This part closes the top of a benchtop incubator's housing and ties its walls together. Take depths from the cabinet's front face and heights from the bench.

The side walls' inner faces are 678 mm apart and end 815 mm up, where your top face should lie flush. In front, you meet the back of the front sheets, 1 mm deep. At the rear, the side walls' lips begin 728 mm deep. Two posts stand behind the front sheets and end at 800 mm. The rear wall's screws come in 790 mm up.

About 20 L of insulating board hangs from the underside. It starts 5 mm behind the front face and reaches 336 mm to each side of the centre line.

The outside must stay below 70 °C and gets wiped with 70 % ethanol. Yearly need: 1,500.

A lid that drops between four walls needs an edge to join them by, so this is a shallow tray turned upside down. It is laser cut from 1 mm DC01, folded, spot welded and then powder coated with the housing.

It measures 678 x 727 mm and fills the space between the side walls, and from the front sheets to the rear lips. All four flanges are 14 mm deep. The bend takes 2 mm of that, which leaves 12 mm of flat for the welds. The flanges end 801 mm up, 1 mm above the posts and clear of the rear wall's screws.

Folding downward keeps the top smooth to wipe. The front flange's inner face is 2 mm deep and the side flanges' are at 338 mm, so the insulation lies flat against the sheet between them. At each corner the flanges stop 2 mm short, where the neighbouring bend begins. The rear flange also stiffens an edge that has only a removable wall behind it.

The model, in CadQuery:

```python
"""Top panel."""

import cadquery as cq

WIDTH = 680
DEPTH = 730
TOP = 815
SHEET = 1

w = WIDTH - 2 * SHEET
h = DEPTH - 3 * SHEET
t = SHEET
height = 14


def channel(plane, span, length):
    """Sheet with both edges bent down (inner radius t), span wide over the flanges."""
    a = span / 2
    return (
        cq.Workplane(plane, origin=(0, (DEPTH - SHEET) / 2, TOP))
        .moveTo(-a, -height)
        .vLineTo(-2 * t)
        .tangentArcPoint((2 * t, 2 * t))
        .hLineTo(a - 2 * t)
        .tangentArcPoint((2 * t, -2 * t))
        .vLineTo(-height)
        .hLine(-t)
        .vLineTo(-2 * t)
        .tangentArcPoint((-t, t))
        .hLineTo(-a + 2 * t)
        .tangentArcPoint((-t, -t))
        .vLineTo(-height)
        .close()
        .extrude(length / 2, both=True)
    )


# The flanges stop short of the corners, where the bends begin
result = channel("XZ", w, h - 4 * t).union(channel("YZ", h, w - 4 * t))
```
